A slewing arm carries two rollers that lean on its column. This part holds the rollers' plate under the arm.

Heights are from the floor, distances from the column's axis:
- Arm underside at 1,835 mm, 60 mm wide; plate top at 1,555 mm. Both are welded on.
- Column radius 65 mm; keep at least 5 mm clear. The plate ends at 122 mm.
- A sloping brace, 40 mm wide, meets the part's outer face at 1,577 mm.
- Rollers press at 1,573 mm.

With the arm straight, the rollers push outward with 7.5 kN. With the elbow bent they can push sideways with up to 3.6 kN, and the brace gives little help that way. Painted, indoors. Yearly need: 300.

The outward 7.5 kN enters almost level with the brace, so it passes straight through. The sideways push is what bends the part: 3.6 kN × 0.262 m = 940 N m at the arm.

A square tube is equally stiff both ways and gives the brace a flat face. With 40 × 40 × 4 mm the section modulus is about 5.5 cm³, so bending makes about 170 MPa. The rollers press toward the column's axis, 96 mm from the tube's, so the sideways push also twists the tube: 3.6 kN × 0.096 m = 346 N m, or about 34 MPa of shear. Together they count as about 180 MPa, against 235 for S235. A 3 mm wall would raise it to about 215 MPa, too little margin beside a weld. Centred 96 mm out, the tube clears the column by 11 mm and leaves 6 mm of plate outside it for the weld.

It is sawn square to 280 mm, the distance from plate to arm. Both ends are welded shut, so a 4 mm hole halfway along lets the hot air out.

CAD program (build123d, mm):

```python
"""Strut, drawn lying along X: x = 0 is its lower end, on the rollers' plate, and +Z faces the column."""

import math
from build123d import *

VENT = 4  # lets the hot air out of a tube that is welded shut
ROLLER_PLATE_T = 15
ROLLER_PLATE_Z = 1540
ARM_H = 80
ARM_Z = 1875
ARM_WALL = 4
STRUT = 40
STRUT_Z = ROLLER_PLATE_Z + ROLLER_PLATE_T
STRUT_L = ARM_Z - ARM_H / 2 - STRUT_Z
DOWN = (Align.CENTER, Align.CENTER, Align.MAX)


def sin(degrees):
    return math.sin(math.radians(degrees))


def cos(degrees):
    return math.cos(math.radians(degrees))


def box_section(w, h, wall, x=0):
    """Cold-formed hollow section across X; its corners are twice the wall."""
    with BuildSketch(Plane.YZ.offset(x)) as section:
        RectangleRounded(w, h, 2 * wall)
        RectangleRounded(w - 2 * wall, h - 2 * wall, wall, mode=Mode.SUBTRACT)
    return section.sketch


def saw_cut(x, bevel):
    """The plane of a slanted cut through a bar along X."""
    return Plane(origin=(x, 0, 0), x_dir=(0, 1, 0), z_dir=(cos(bevel), 0, -sin(bevel)))


def frame_tube(w, h, wall, length, start=0, end=0):
    """A vented length of tube along X, its ends sawn at these bevels."""
    with BuildPart() as tube:
        extrude(box_section(w, h, wall, -h), amount=length + 2 * h)
        split(bisect_by=saw_cut(0, start), keep=Keep.TOP)
        split(bisect_by=saw_cut(length, end), keep=Keep.BOTTOM)
        with Locations((length / 2, 0, 0)):
            Cylinder(VENT / 2, h, align=DOWN, mode=Mode.SUBTRACT)
    return tube.part


STRUT_TUBE = dict(w=STRUT, h=STRUT, wall=ARM_WALL, length=STRUT_L)

result = frame_tube(**STRUT_TUBE)
```
